Three a year: the round floor of a drone's electronics bay, above a fan intake. Keep it within 55 mm of the centre, as it shades the air. Zero is the centre of its top face.

Four arms stand on it at 0, 90, 180 and 270°. Each has a foot 5 mm thick, a sector of ±26° from 30 mm outward, with M3 threads 38 mm out and 10 mm to each side. The feet need locating. An aluminium motor cross lies underneath on the same eight screws; four screw heads stand 3 mm above it on a 25 mm circle, and it wants cooling air. The motor below pushes up with 23 N and twists with 0.48 N m.

On top go two speed controllers, 10 × 36 × 16 mm, centred 44 mm out along 45 and 225° and 4 mm to the anticlockwise side, and a three-pole plug, 13.4 × 5.3 mm, centred 30 mm out along 225° and 3 mm to the same side, whose leads go down to the motor. A board frame has tenons 6 × 3 mm at x = ±23, y = -6 and M3 threads at x = ±23, y = 0.

Thrust and torque pass from the metal cross through the floor into the arms, so the floor is mostly a spacer that keeps things in place. A 4 mm PETG disc of 50 mm radius does that, printed flat with the motor's side on the bed.

Between the arms' feet I raise four sectors by 5 mm, level with the feet. They guide each foot in with 0.3 mm of play, and two of them form seats for the speed controllers. The screws set the foot's final place, as they have only 0.2 mm of play to each side in their 3.4 mm holes. A slot beside each controller lets a cable tie hold it down.

The middle is open to a radius of 18 mm. This lets air reach the cross and clears the four screw heads, which end 15.3 mm from the centre.

The motor's plug stands over a slot of 8 × 15 mm and is tied to a post 12 mm high, so that its leads drop straight through. Slots of 6.3 × 3.3 mm take the board frame's tenons.

CAD program (CadQuery, mm):

```python
"""Avionics floor. Carries the upper motor's cross underneath; raised sectors guide the four arms' feet into place."""

import math
import cadquery as cq

PLATE_T = 4  # the disc, without its raised sectors
STATIONS = (0, 90, 180, 270)  # right, rear, left, front
PLAY = 0.3  # round a printed piece in its seat
M3_HOLE = 3.4
SCREW_Y = 10  # the screws of each station stand in pairs, this far to each side
PAD_T = 5
PAD_IN = 30
PAD_ANGLE = 26
PAD_SCREW_X = 38
FLOOR_R = 50
FLOOR_OPENING_R = 18  # lets the air at the cross
CARRIER_Y = -6
CARRIER_T = 3
TENON_X = 23
TENON_W = 6
ESC_SIZE = (10, 36, 16)
ESC_R = 44
ESC_TIE = 9
ESC_ANGLES = (225, 45)  # upper motor's, lower motor's
MR30_T = 5.3
FLOOR_MR30_AT = (30, 3)
MOTOR_SLOT = (8, 15)
PLUG_POST = (3, 10, 12)
TIE_W = 2.5
TIE_T = 1
SIDES = (-1, 1)

Z_AXIS = ((0, 0, 0), (0, 0, 1))

CARRIER_SCREWS = [(side * TENON_X, 0) for side in SIDES]

# The sector by which an arm meets the floor.
inner = PAD_IN * math.tan(math.radians(PAD_ANGLE))
seat = (
    cq.Workplane("XY")
    .polyline([(PAD_IN, -inner), (2 * PAD_IN, -2 * inner), (2 * PAD_IN, 2 * inner), (PAD_IN, inner)])
    .close()
    .offset2D(PLAY, "intersection")
    .extrude(PAD_T)
)
sectors = cq.Workplane("XY").circle(FLOOR_R).circle(PAD_IN + 4).extrude(PAD_T)
for station in STATIONS:
    sectors = sectors.cut(seat.rotate(*Z_AXIS, station))

# The arms' screws, and the board carrier's tenons and screws.
holes = (
    cq.Workplane("XY")
    .circle(FLOOR_OPENING_R)
    .rarray(2 * PAD_SCREW_X, 2 * SCREW_Y, 2, 2)
    .circle(M3_HOLE / 2)
    .rarray(2 * SCREW_Y, 2 * PAD_SCREW_X, 2, 2)
    .circle(M3_HOLE / 2)
    .pushPoints([(side * TENON_X, CARRIER_Y) for side in SIDES])
    .rect(TENON_W + PLAY, CARRIER_T + PLAY)
    .pushPoints(CARRIER_SCREWS)
    .circle(M3_HOLE / 2)
    .extrude(2 * PAD_T, both=True)
)

plug_back = (FLOOR_MR30_AT[0] + MR30_T / 2, FLOOR_MR30_AT[1])
motor_slot = (
    cq.Workplane("XY")
    .center(plug_back[0] - MOTOR_SLOT[0] / 2, plug_back[1])
    .rect(*MOTOR_SLOT)
    .extrude(2 * PAD_T, both=True)
    .edges("|Z")
    .fillet(0.5)
    .rotate(*Z_AXIS, ESC_ANGLES[0])
)
plug_post = (
    cq.Workplane("XY")
    .box(*PLUG_POST, centered=(False, True, False))
    .translate((*plug_back, 0))
    .rotate(*Z_AXIS, ESC_ANGLES[0])
)

# the speed controllers' ties
tie_x = ESC_R - ESC_SIZE[0] / 2 - TIE_T / 2
ties = (
    cq.Workplane("XY")
    .pushPoints([(side * tie_x, side * ESC_TIE) for side in SIDES])
    .rect(TIE_T + 1, TIE_W + 1)
    .extrude(2 * PAD_T, both=True)
    .rotate(*Z_AXIS, ESC_ANGLES[1])
)

result = (
    cq.Workplane("XY")
    .circle(FLOOR_R)
    .extrude(-PLATE_T)
    .union(sectors)
    .cut(holes)
    .cut(motor_slot)
    .cut(ties)
    .union(plug_post)
)
```
